Grass has to reach a mower's blades standing up, but fingers mustn't. This part closes the nose below the body shell. Datum: ground under the middle of the rear axle; (side, back) in mm.

- The shell's outer wall, at 77 mm height, runs through (0, −489), (±54, −482), (±106, −462), (±156, −430), (±193, −386), (±208, −329). Its nose ends 70 mm above the ground.
- The shell has 3.3 mm holes at that height, square to the wall, at (0, −489), (±156, −430) and (±193, −386). They're reached from inside.
- The shell floats on rubber. A bump at the nose pushes it up to 10 mm back, and this part with it.
- Caster wheels, 70 mm high, sweep circles of 51 mm radius round (±141, −385).
- A 12 mm probe mustn't pass between solid parts. Grass must enter across at least 250 mm.
- Ground clearance at least 28 mm.
- A push of 30 N on any single point of the lower edge.
- Sun, stones, knocks; 20,000 a year.

A plain lip would flatten the grass, so the front becomes a comb: 19 teeth at 14 mm pitch in a window about 274 mm wide. The gaps between them are 10 mm at the tips and 9 mm at the top. The two end gaps open to 11.5 mm at the tips, still too narrow for the probe. The tips end 36 mm above the ground, and the plain corners beside them at 32 mm.

Each tooth hangs 28 mm free. It's 4.8 mm wide at the top of the window and as deep as the skirt, at least 10 mm. A 30 N push sideways gives 30 × 28 / 38 = 22 MPa, about half of what ASA bears. The backs are cut away towards the tips.

The band stands 10 mm off the shell round the nose, 15 mm at (±156, −430) and (±193, −386), less towards its two ends, and has a 2.6 mm wall. Without that stand-off the casters would strike it. At those four points 10 mm would clear them by about 3 mm at rest, but that isn't enough in a bump: with the shell 10 mm back, a caster that still points ahead and outwards would run almost 4 mm into the band. With 15 mm there the casters clear it by about 9 mm at rest and by almost 2 mm in the bump.

Five solid lugs meet the shell's holes. Their 2.3 mm pilots point in different directions, so they're drilled in a jig after moulding, which spares the mould five slides.

The part in CadQuery (millimetres):

```python
"""Skirt."""

import math
import cadquery as cq

FOOT_Z = 25
RIBS = [  # foot, crease and blend of the shell's wall, from the nose back
    ((0, -492), (0, -484, 162), 2),
    ((55, -485), (52, -477, 164), 2),
    ((108, -465), (103, -456, 170), 2),
    ((159, -433), (151, -423, 177), 2),
    ((196, -388), (186, -381, 183), 2),
    ((211, -330), (201, -328, 184), 4),
    ((211, -272), (203, -272, 181), 10),
    ((212, -220), (205, -220, 179), 16),
    ((220, -179), (214, -179, 183), 14),
]
SKIRT_TOP, SKIRT_EDGE, SKIRT_FOOT, SKIRT_WALL, SKIRT_END = 91, 82, 32, 2.6, -303
SKIRT_OUT = [10, 10, 10, 15, 15, 9, 4]  # how far it stands off the shell at each rib; 15 clears the casters in a bump
TEETH, TOOTH_PITCH, TOOTH_ROOT, TOOTH_TIP, TOOTH_Z, TOOTH_HEEL, COMB_Z = 19, 14, 5.6, 4, 36, 7, 64
SKIRT_SCREWS, SKIRT_SCREW_Z = [0, 3, 4], 77  # ribs of the shell that carry them


def lean(height, degrees):
    return abs(height) * math.tan(math.radians(degrees))


def web(a, b, thick, root, tip, draft=0.6):
    """A straight rib from a to b in plan, thick at the height root and thinner toward the height tip."""
    run = b - a
    thin = thick - 2 * lean(tip - root, draft)
    across = cq.Plane(origin=a, xDir=(-run.y, run.x, 0), normal=run)
    return (
        cq.Workplane(across)
        .polyline([(-thick / 2, root), (thick / 2, root), (thin / 2, tip), (-thin / 2, tip)])
        .close()
        .extrude(run.Length)
    )


def wall(rib):
    """The straight wall of one rib, as start and end."""
    foot, crease, blend = rib
    foot, crease = cq.Vector(*foot, FOOT_Z), cq.Vector(*crease)
    return foot, crease + (foot - crease).normalized() * blend


WALLS = [wall(rib) for rib in RIBS]


def wall_at(k, z):
    """Point and normal of the shell's wall on rib k at the height z."""
    foot, top = WALLS[k]
    t = (z - foot.z) / (top.z - foot.z)

    def point(j):
        a, b = WALLS[abs(j)]
        p = a + (b - a) * t
        return p if j >= 0 else cq.Vector(-p.x, p.y, p.z)

    up = (top - foot).normalized()
    along = (point(k + 1) - point(k)).normalized() + (point(k) - point(k - 1)).normalized()
    return point(k), along.cross(up).normalized()


SKIRT_SEATS = [
    cq.Plane(origin=(side * p.x, p.y, p.z), normal=(-side * n.x, -n.y, -n.z))
    for k in SKIRT_SCREWS
    for p, n in [wall_at(k, SKIRT_SCREW_Z)]
    for side in (1, -1)[:1 + (k > 0)]
]
COMB_HALF = (TEETH + 1) * TOOTH_PITCH / 2 - TOOTH_ROOT / 2


def skirt_band(section):
    """A band round the nose; section gives its corners as (share of the stand-off, millimetres more, height)."""
    corners = []
    for share, more, z in section:
        points = [wall_at(k, z)[0] for k in range(len(SKIRT_OUT) + 1)]
        before = [cq.Vector(-points[1].x, points[1].y, z), *points]
        row = []
        for p, a, b, out in zip(points, before, points[1:], SKIRT_OUT):
            way = cq.Vector(b.y - a.y, a.x - b.x, 0).normalized()
            q = p + way * (share * out + more)
            row.append(cq.Vector(q.x, q.y, z))
        row[-1] = cq.Vector(row[-1].x, RIBS[len(row) - 1][0][1], z)
        row = [cq.Vector(-p.x, p.y, z) for p in row[:0:-1]] + row
        corners.append(cq.Edge.makeSpline(row, parameters=[float(i) for i in range(len(row))]))
    sides = [cq.Face.makeRuledSurface(a, b) for a, b in zip(corners, corners[1:] + corners[:1])]
    ends = [
        cq.Face.makeFromWires(cq.Wire.makePolygon([c.startPoint() for c in corners], close=True)),
        cq.Face.makeFromWires(cq.Wire.makePolygon([c.endPoint() for c in corners], close=True)),
    ]
    solid = cq.Solid.makeSolid(cq.Shell.makeShell(sides + ends)).fix()
    return cq.Workplane(obj=solid)


def skirt_ends():
    return (
        cq.Workplane("YZ")
        .moveTo(SKIRT_END - 32, SKIRT_TOP + 0.5)
        .spline(
            [(SKIRT_END - 16, SKIRT_TOP - 6), (SKIRT_END - 5, 64), (SKIRT_END, SKIRT_FOOT - 2)],
            includeCurrent=True,
        )
        .lineTo(-200, 0)
        .lineTo(-200, 120)
        .close()
        .extrude(260, both=True)
    )


def skirt_moulding():
    full = skirt_band([(0, 0.15, SKIRT_TOP), (0, 1, SKIRT_TOP), (1, 0, SKIRT_EDGE), (1, 0.5, SKIRT_FOOT), (0, 0.15, SKIRT_FOOT)])
    room = skirt_band([(0, -3, SKIRT_TOP - 3), (0, 0.8, SKIRT_TOP - 3.4), (1, -SKIRT_WALL, SKIRT_EDGE - 1.4), (1, 0.5 - SKIRT_WALL, SKIRT_FOOT - 3), (0, -3, SKIRT_FOOT - 3)])
    heels = skirt_band([(0, -3, TOOTH_Z + 2 * TOOTH_HEEL), (0, TOOTH_HEEL + 1, TOOTH_Z - 2), (0, -3, TOOTH_Z - 2)])
    side = [(COMB_HALF, COMB_Z), (COMB_HALF + 1, SKIRT_FOOT + 8), (COMB_HALF + 3, SKIRT_FOOT + 2), (COMB_HALF + 9, SKIRT_FOOT - 1), (COMB_HALF + 9, 0)]

    comb = cq.Workplane("XZ", origin=(0, -410, 0))
    for i in range(TEETH):
        x = (i - (TEETH - 1) / 2) * TOOTH_PITCH
        comb = comb.polyline([
            (x - TOOTH_TIP / 2, TOOTH_Z),
            (x + TOOTH_TIP / 2, TOOTH_Z),
            (x + TOOTH_ROOT / 2, SKIRT_TOP),
            (x - TOOTH_ROOT / 2, SKIRT_TOP),
        ]).close()
    teeth = comb.extrude(120).cut(heels)

    opening = (
        cq.Workplane("XZ", origin=(0, -420, 0))
        .polyline(side + [(-x, z) for x, z in side[::-1]])
        .close()
        .extrude(100)
    )
    hollow = room.union(opening).cut(teeth)
    for seat in SKIRT_SEATS:  # lugs for the screws
        way = cq.Vector(seat.zDir.x, seat.zDir.y, 0).normalized()
        place = cq.Vector(seat.origin.x, seat.origin.y, 0)
        hollow = hollow.cut(web(place + way * 8, place - way * 14, 6, SKIRT_TOP, SKIRT_SCREW_Z - 5))

    return full.cut(skirt_ends()).cut(hollow)


skirt = skirt_moulding()
for seat in SKIRT_SEATS:
    skirt = skirt.cut(cq.Workplane(seat).workplane(offset=-7.5).circle(2.3 / 2).extrude(8.5))

result = skirt
```
